Each end of a tractor hitch's lifting shaft carries an arm on splines. The arm has to sit clear of the shaft's bush, and the shaft must not wander sideways. Design the piece that goes between. Measure outward from the shaft's shoulder:

- Shoulder at 0: 69.75 mm across, with a 1 mm chamfer.
- Beyond it the shaft necks down to 54. The splines start at 18 and are 64 over their tips; the part is fitted over them.
- The arm's inner face is at 18, with a boss 112 across. An M16 bolt in the shaft's end clamps arm and part to the shoulder.
- The fixed bronze bush ends at −0.5; its face runs from 70 to 96 mm across.
- It swings through 71° with the shaft, in rain and mud.
- 100 are needed a year.

A ring does both jobs. It is 18 mm long, which sets the arm's place, and 90 mm across, so it overlaps the bush's end face and stops the shaft after 0.5 mm of float.

The bore is broached with the same splines as the arm's. So it passes the shaft's splines, and its teeth, 56.8 across, then lie round the 54 mm neck with 1.4 mm of play. A plain bore would have to be 64.3 to pass, and nothing would centre it: it could drop 5.15 mm and leave part of the narrow shoulder bare. Even if it stayed central, its contact would run only from 65.3 to 67.75 mm, or 256 mm², which in C45 limits the clamp force to about 80 kN (310 MPa).

The teeth bear on the shoulder all the way round, with about 720 mm². That holds wherever the ring lies: the gaps between its teeth reach out to a radius of 32.4, or 33.8 when it has dropped 1.4 mm, and the shoulder's flat reaches 33.875. An M16 bolt of class 10.9 has a proof load of 130 kN, which is 180 MPa here, so the shoulder sets no limit to the end bolt's torque.

It is turned from bar with 0.5 mm edges, broached with the arm's broach, and zinc-plated against the weather.

The part in CadQuery (millimetres):

```python
"""Arm spacer. Its z is measured outward from the middle of the shaft, whose shoulder is at 309.5."""

import math
import cadquery as cq

AXLE_SPLINE = (2, 30)
SPLINE_ANGLE, SPLINE_PLAY = 25, 0.1
LINK_Y = 340


def sin(a):
    return math.sin(math.radians(a))


def cos(a):
    return math.cos(math.radians(a))


def polar(r, a):
    return r * cos(a), r * sin(a)


def bore_d(module, teeth):
    """The hole that inner teeth are broached from."""
    return round(module * (teeth - 1.6), 1)


def flank(module, teeth, pressure, thin, radii):
    """Points (r, angle from the tooth's middle) of an involute flank."""
    involute = lambda a: math.degrees(math.tan(a) - a)
    base, half = module * teeth / 2 * cos(pressure), math.degrees((math.pi * module / 2 - thin) / (module * teeth)) + involute(math.radians(pressure))
    return [(r, half - involute(math.acos(min(1, base / r)))) for r in radii]


def inner_teeth(module, teeth, pressure=SPLINE_ANGLE, play=SPLINE_PLAY):
    """The broach's section for inner teeth; the first gap lies on +x."""
    side = flank(module, teeth, pressure, -play, [bore_d(module, teeth) / 2 - 0.2, module * teeth / 2, module * (teeth / 2 + 1.2)])
    return [polar(r, 360 * k / teeth + way * a) for k in range(teeth) for way, points in ((-1, side), (1, side[::-1])) for r, a in points]


ARM_Y = (LINK_Y - 12.5, LINK_Y + 12.5)
ROCK_SHOULDER = ARM_Y[0] - 18
length = ARM_Y[0] - ROCK_SHOULDER

piece = (
    cq.Workplane("XY", origin=(0, 0, ROCK_SHOULDER))
    .circle(90 / 2)
    .circle(bore_d(*AXLE_SPLINE) / 2)
    .extrude(length)
    .edges("%CIRCLE")
    .chamfer(0.5)
)

# it passes the shaft's splines, and its teeth lie close round the neck
broach = (
    cq.Workplane("XY", origin=(0, 0, ROCK_SHOULDER))
    .polyline(inner_teeth(*AXLE_SPLINE))
    .close()
    .extrude(length)
)

result = piece.cut(broach)
```
